- Job: cover a small servo's gears, carry their upper bearings and hang the servo in a truck's plate.
- Datum: the plate's top face, body middle; x toward the lead.
- Plate: window 23.5 x 12.5 mm, M2 screws at x ±13.75, keying hole 1.6 x 1 deep at 14.3, 3.5. Room 35 long, 10.5 high.
- Deck below: 23.0 x 11.7, key pockets 1 x 0.8 at x 2.95, y ±4.85, 1 deep.
- Output, x 5.9: wheels 9.84 across to z 1.3 and 9.13 across from z 3.6 to 6.8; 5.6 shoulder at z 6.9; 4.83 neck to z 9.2, 50 N sideways at stall.
- The output's 30° lug, up to z 7.45 and toward +x at neutral, must stop at ±92°.
- Pin, x 0: 1 mm, top at z 8.25; wheels 9.78 across to z 0.2 and 9.4 across to z 3.4, then pinion 4.12 across to z 6.9.
- The arm sweeps at z 9.7.
- Four 1 mm screws at ±10.35, ±4.7 reach z 3.2.
- 200,000 a year.

The two upper bearings must stand exactly over the deck's. Two ribs therefore run past the seam as keys, 0.02 mm smaller than their pockets, and the same mould half forms keys, output bore and pin socket. Injection-moulded PBT-GF30 keeps those distances when damp.

A two-lobed tower follows the output wheel and the last pinion, with walls of about 0.8 mm. The output bore is 4.9 mm, carried up through a ring to z 9.2. With about 1.2 mm in contact, 50 / (4.83 x 1.2) is about 9 MPa. The pin's socket ends at z 8.45, just under the tower's top at 8.5, so a small peg covers it. At z 9.4 the peg clears the arm by 0.3 mm.

Under the roof, a half collar takes the output's upward thrust, and its two arms are the hard stops. The ears are 1.3 mm thick with 2.2 mm holes, and a 1.4 mm pip fits the keying hole. Pilots of 0.85 mm let the screws cut their threads.

CAD program (build123d, mm):

```python
"""Top case. Origin at the upper seam, which is the ears' underside."""

from collections import namedtuple
from math import acos, cos, radians, sin, tan
from build123d import *

LENGTH = 23.3
WIDTH = 12
MIDDLE_H = 7.8
TOP_H = 5.1
TOWER_H = 3.4
DRAFT, RIB_DRAFT = 1, 0.5
CORNER_R = 0.5
EDGE_R = 0.4
BLEND_R = 0.25
WALL = 1
INSIDE_R = 0.3
FLOOR_R = 0.25
LEAD_IN = 0.15
WELL_DEPTH = 0.7
KEY_W, KEY_L, KEY_H, KEY_SPAN, KEY_PLAY = 1, 0.8, 0.9, 10.5, 0.02
EAR_SPAN, EAR_T, EAR_CHAMFER = 31.2, 1.3, 1
EAR_HOLE_D, EAR_HOLE_PITCH = 2.2, 27.5  # 9 g servo mount, for M2 screws
PIP_D, PIP_H, PIP_R, PIP_AT = 1.4, 0.75, 0.45, (14.3, 3.5)
LOBE_D, SMALL_LOBE_D, WAIST_R = 11, 6, 0.6
RING_D, RING_TOP_D, RING_H, RING_FOOT_H = 6.1, 5.2, 0.7, 0.35
PEG_D, PEG_H, CROWN_R = 2, 0.9, 0.3
SCREW_X = 10.35
SCREW_Y, POST_R, POST_CORNER_R = 4.7, 1.25, 1
SCREW_HOLE_D, PILOT_D, PILOT_DEPTH = 1.15, 0.85, 3.9
PIN_X, OUTPUT_X = 0, 5.9
TRAVEL, OVERTRAVEL = 180, 2  # as commanded, and from each end of that to its hard stop
Gear = namedtuple("Gear", "teeth module pressure_angle shift addendum")
FIRST_WHEEL = Gear(48, 0.2, 20, -0.5, 0.95)
SECOND_WHEEL = Gear(39, 0.25, 25, -0.68, 0.85)
THIRD_PINION, OUTPUT_WHEEL = Gear(8, 0.4, 25, 0.2, 0.95), Gear(21, 0.4, 25, 0.06, 0.85)
FIRST_FACE = 0.8
SECOND_FACE = 0.9
THIRD_FACE = 1.9
OUTPUT_FACE = 3.2
FACE_GAP, END_PLAY, TIP_GAP = 0.2, 0.15, 0.12  # the end play is that of each axis's whole stack
NECK_PLAY = 0.07
SLIP_PLAY = 0.02
THRUST_H = 0.1
PIN_D = 1
PIN_SOCKET_DEPTH = 1.2
NECK_BORE = 4.9
LUG_ANGLE = 30
TRACK_DEPTH = 0.65
STOP_ANGLE = 20
SLOPE = tan(radians(DRAFT))
DECK_L, DECK_W = LENGTH - 2 * MIDDLE_H * SLOPE, WIDTH - 2 * MIDDLE_H * SLOPE
KEY_X = (PIN_X + OUTPUT_X) / 2
FIRST_Z = THRUST_H - WELL_DEPTH  # these heights count from the deck
SECOND_Z = FIRST_Z + FIRST_FACE + FACE_GAP
THIRD_Z = SECOND_Z + SECOND_FACE + FACE_GAP
OUTPUT_Z = THIRD_Z + THIRD_FACE + FACE_GAP
CEILING_Z = OUTPUT_Z + OUTPUT_FACE + THRUST_H + END_PLAY
TOWER_Z = TOP_H + TOWER_H
NECK_D = NECK_BORE - NECK_PLAY
STOP_AT = TRAVEL / 2 + OVERTRAVEL
SCREWS = [(sx * SCREW_X, sy * SCREW_Y) for sx in (-1, 1) for sy in (-1, 1)]
UP, DOWN = (Align.CENTER, Align.CENTER, Align.MIN), (Align.CENTER, Align.CENTER, Align.MAX)


def level(z):
    return Plane.XY.offset(z)


def under(z):
    """The level z with its normal downward."""
    return Plane((0, 0, z), x_dir=(1, 0, 0), z_dir=(0, 0, -1))


def polar(radius, angle):
    return radius * cos(angle), radius * sin(angle)


def tip_radius(gear):
    return gear.module * (gear.teeth / 2 + gear.shift + gear.addendum)


def sector(radius, angle):
    """A slice of a disc, centred on +x."""
    with BuildSketch() as piece:
        with BuildLine():
            arc = CenterArc((0, 0), radius, -angle / 2, angle)
            Polyline(arc @ 1, (0, 0), arc @ 0)
        make_face()
    return piece.sketch


def room(mouth, length, width, depth):
    """The drafted inside of a case part, with a post round the screw in each corner."""
    with BuildPart() as inside:
        with BuildSketch(mouth) as outline:
            Rectangle(length - 2 * WALL, width - 2 * WALL)
            with GridLocations(2 * (SCREW_X + POST_R), 2 * (SCREW_Y + POST_R), 2, 2):
                RectangleRounded(4 * POST_R, 4 * POST_R, POST_CORNER_R, mode=Mode.SUBTRACT)
            fillet([v for v in outline.vertices() if abs(v.X) > length / 2 - WALL - 0.01 or abs(v.Y) > width / 2 - WALL - 0.01], INSIDE_R)
        extrude(amount=depth)
        draft(inside.faces().sort_by(Axis.Z)[1:-1], mouth, DRAFT)
        fillet(inside.edges().group_by(Axis(mouth.origin, mouth.z_dir))[-1], FLOOR_R)
    return inside.part


def lobes(large_d, small_d, waist):
    """The tower's outline: a lobe about the output and one about the gear pin."""
    large, small, apart = large_d / 2, small_d / 2, OUTPUT_X - PIN_X
    angle = acos((apart**2 + (small + waist) ** 2 - (large + waist) ** 2) / (2 * apart * (small + waist)))
    pin, output = Vector(PIN_X, 0), Vector(OUTPUT_X, 0)
    centres = [pin + polar(small + waist, side * angle) for side in (1, -1)]
    on_small = [pin + (centre - pin).normalized() * small for centre in centres]
    on_large = [output + (centre - output).normalized() * large for centre in centres]
    with BuildSketch() as outline:
        with BuildLine():
            ThreePointArc(on_small[0], pin - (small, 0), on_small[1])
            RadiusArc(on_small[1], on_large[1], waist)
            ThreePointArc(on_large[1], output + (large, 0), on_large[0])
            RadiusArc(on_large[0], on_small[0], waist)
        make_face()
    return outline.sketch


def key_outline(play):
    """The two keys between top case and deck: one at each side wall, half way between the gear axes."""
    with BuildSketch() as keys:
        with Locations((KEY_X, 0)), GridLocations(0, KEY_SPAN - KEY_L, 1, 2):
            Rectangle(KEY_W - play, KEY_L - play)
    return keys.sketch


roof = TOP_H - WALL
with BuildPart() as case:
    with BuildSketch():
        RectangleRounded(DECK_L, DECK_W, CORNER_R)
    extrude(amount=TOP_H, taper=DRAFT)
    fillet(case.edges().group_by(Axis.Z)[-1], EDGE_R)
    # Ears, with a blend into each end wall
    with BuildSketch() as ears:
        Rectangle(EAR_SPAN, DECK_W)
        chamfer(ears.vertices(), EAR_CHAMFER)
    extrude(amount=EAR_T + BLEND_R, taper=DRAFT)
    with BuildSketch(Plane.XZ):
        with Locations((0, EAR_T + EAR_SPAN / 4)), GridLocations(DECK_L - 2 * (EAR_T + BLEND_R) * SLOPE + EAR_SPAN / 2, 0, 2, 1):
            RectangleRounded(EAR_SPAN / 2, EAR_SPAN / 2, BLEND_R)
    extrude(amount=WIDTH, both=True, mode=Mode.SUBTRACT)
    with Locations(level(EAR_T)), GridLocations(EAR_HOLE_PITCH, 0, 2, 1):
        Hole(EAR_HOLE_D / 2)
    # Locating pip under the ear on the lead's side
    with Locations(PIP_AT):
        Cylinder(PIP_D / 2, PIP_H, align=DOWN)
    fillet(case.edges().group_by(Axis.Z)[0], PIP_R)
    # Tower, with the bevelled ring and the crowned peg, both blended into its roof
    extrude(level(TOP_H - CORNER_R) * lobes(LOBE_D, SMALL_LOBE_D, WAIST_R), TOWER_H + CORNER_R, taper=RIB_DRAFT)
    fillet(case.edges().group_by(Axis.Z)[-1], EDGE_R)
    with Locations((OUTPUT_X, 0, TOWER_Z)):
        Cylinder(RING_D / 2, RING_H, align=UP)
    chamfer(case.edges().group_by(Axis.Z)[-1], (RING_D - RING_TOP_D) / 2, RING_H - RING_FOOT_H, reference=case.faces().sort_by(Axis.Z)[-1])
    with Locations((PIN_X, 0, TOWER_Z)):
        Cylinder(PEG_D / 2, PEG_H, align=UP)
    fillet(case.edges().group_by(Axis.Z)[-1], CROWN_R)
    tower_top = case.faces().filter_by(Plane.XY).filter_by_position(Axis.Z, TOWER_Z - 0.01, TOWER_Z + 0.01)[0]
    fillet([edge for foot in tower_top.inner_wires() for edge in foot.edges()], BLEND_R)
    # Gear chamber, with the walls relieved round the wheels
    add(room(level(0), DECK_L, DECK_W, roof), mode=Mode.SUBTRACT)
    for x, wheel, top in ((PIN_X, FIRST_WHEEL, roof), (OUTPUT_X, SECOND_WHEEL, THIRD_Z + END_PLAY), (OUTPUT_X, OUTPUT_WHEEL, roof)):
        with BuildSketch(under(top)):
            with Locations((x, 0)):
                Circle(tip_radius(wheel) + TIP_GAP)
        extrude(amount=top, taper=-RIB_DRAFT, mode=Mode.SUBTRACT)
    chamber = lobes(2 * (tip_radius(OUTPUT_WHEEL) + TIP_GAP), 2 * (tip_radius(THIRD_PINION) + TIP_GAP), INSIDE_R)
    extrude(level(roof) * chamber, CEILING_Z + TRACK_DEPTH - roof, mode=Mode.SUBTRACT)
    # Two ribs run on past the seam as keys, which put both upper bearings over the lower ones
    extrude(key_outline(KEY_PLAY), roof, taper=-RIB_DRAFT)
    extrude(key_outline(KEY_PLAY), -KEY_H)
    chamfer(case.edges().group_by(Axis.Z)[0], LEAD_IN)
    # Under the tower's roof: the pin's boss, and a half collar whose two arms are the hard stops
    with BuildSketch(level(CEILING_Z)):
        with Locations((OUTPUT_X, 0)):
            add(sector(RING_D / 2, 360 - 2 * STOP_AT - LUG_ANGLE), rotation=180)
            with PolarLocations(0, 2, STOP_AT + (LUG_ANGLE + STOP_ANGLE) / 2, 360 - 2 * STOP_AT - LUG_ANGLE - STOP_ANGLE, endpoint=True):
                add(sector(LOBE_D / 2 - WALL / 2, STOP_ANGLE))
        with Locations((PIN_X, 0)):
            Circle(PEG_D / 2 + LEAD_IN)
    extrude(amount=TRACK_DEPTH)
    # The output's journal, the gear pin's socket and the screws' pilot holes
    with Locations(under(CEILING_Z)):
        with Locations((OUTPUT_X, 0)):
            CounterSinkHole(NECK_BORE / 2, NECK_D / 2 + LEAD_IN, TOWER_H, 90)
        with Locations((PIN_X, 0)):
            CounterSinkHole((PIN_D + SLIP_PLAY) / 2, PIN_D / 2 + LEAD_IN, PIN_SOCKET_DEPTH + FACE_GAP, 90)
    with Locations(under(0)), Locations(*SCREWS):
        CounterSinkHole(PILOT_D / 2, SCREW_HOLE_D / 2, PILOT_DEPTH, 90)

result = case.part
```
